A robot travels on two rails over a welded floor bed, which is made in two halves. This part is the lengthwise member under one rail in one half. Measured from its end at the joint between the halves, and from the sleepers' top:

- Plates are welded across both ends, 2122 mm apart.
- It rests on four sleepers, 120 wide, centred at 107, 732, 1357 and 1982.
- A 60 wide rail pad is welded along the middle of its top, no more than 155 above the sleepers.
- Cross members meet its inner side between heights 35 and 115; a rack strip may meet its outer side between 45 and 105. Both need a flat face.
- The rail can press down with 15 kN anywhere between two sleepers. Sag there: at most 0.1 mm.
- 1200 a year, stress relieved with the bed after welding, then painted with the bed in an oily press shop.

Sag decides this part, not strength. A rectangular tube of 100 x 140 x 8 has a second moment of about 8.75 million mm⁴. With 15 kN in the middle of a 625 span it bends by 15,000 × 625³ / (48 × 210,000 × 8.75 million) = 0.042 mm. In so short a span shear counts too: over the 2000 mm² that carry it, it adds 15,000 × 625 / (4 × 81,000 × 2000) = 0.014 mm. The sag is thus 0.06 mm, and the stress is only 19 MPa.

An I-section would sag as little, but its sides are not flat, so every cross member would have to be notched into it. The tube's corners have a 16 radius, which leaves its sides flat from 16 to 124 above the sleepers. The cross members and the rack strip both land inside that.

It is plain S235, which welds without preheating, sawn square to 2122. Apart from one drilled hole it has no machining: the rail seat is milled on the pad above it after welding, so the tube's own tolerance does not reach the rail.

That hole is a vent. The plates close both ends, and without a vent the trapped air triples its pressure at about 600 °C in the stress relieving furnace; damp or oil inside adds far more and can burst a weld. So the tube has an 8 mm hole in its underside, 420 from the joint, which is plugged after the furnace and before painting. It lies midway between two sleepers, where the tube bends most, but even three times the 19 MPa at its edge is only 57 MPa, and S235 yields at 235. So small a hole leaves the sag at 0.06 mm.

CAD program (build123d, mm):

```python
"""Beam. z runs along it from its end at the joint; y is up, from the middle of its height, 70 above the sleepers' top."""

from functools import cache
from build123d import *

BED_HALF = 2150
BEAM_W, BEAM_H, BEAM_WALL, BEAM_R = 100, 140, 8, 16
SPLICE_T = 18
END_T = 10
BEAM_L = BED_HALF - SPLICE_T - END_T
VENT_D, VENT_Z = 8, 420  # in the underside, midway between two sleepers; plugged after the furnace
CUT = Mode.SUBTRACT


def box_tube(w, h, wall, r, length):
    """Along z, from 0."""
    with BuildPart() as tube:
        with BuildSketch():
            RectangleRounded(w, h, r)
            RectangleRounded(w - 2 * wall, h - 2 * wall, r - wall, mode=CUT)
        extrude(amount=length)
    return tube.part


@cache
def make_beam():
    with BuildPart() as beam:
        add(box_tube(BEAM_W, BEAM_H, BEAM_WALL, BEAM_R, BEAM_L))
        with Locations(Pos(0, -BEAM_H / 2, VENT_Z) * Rot(90, 0, 0)):
            Cylinder(VENT_D / 2, 3 * BEAM_WALL, mode=CUT)
    return beam.part


result = make_beam()
```
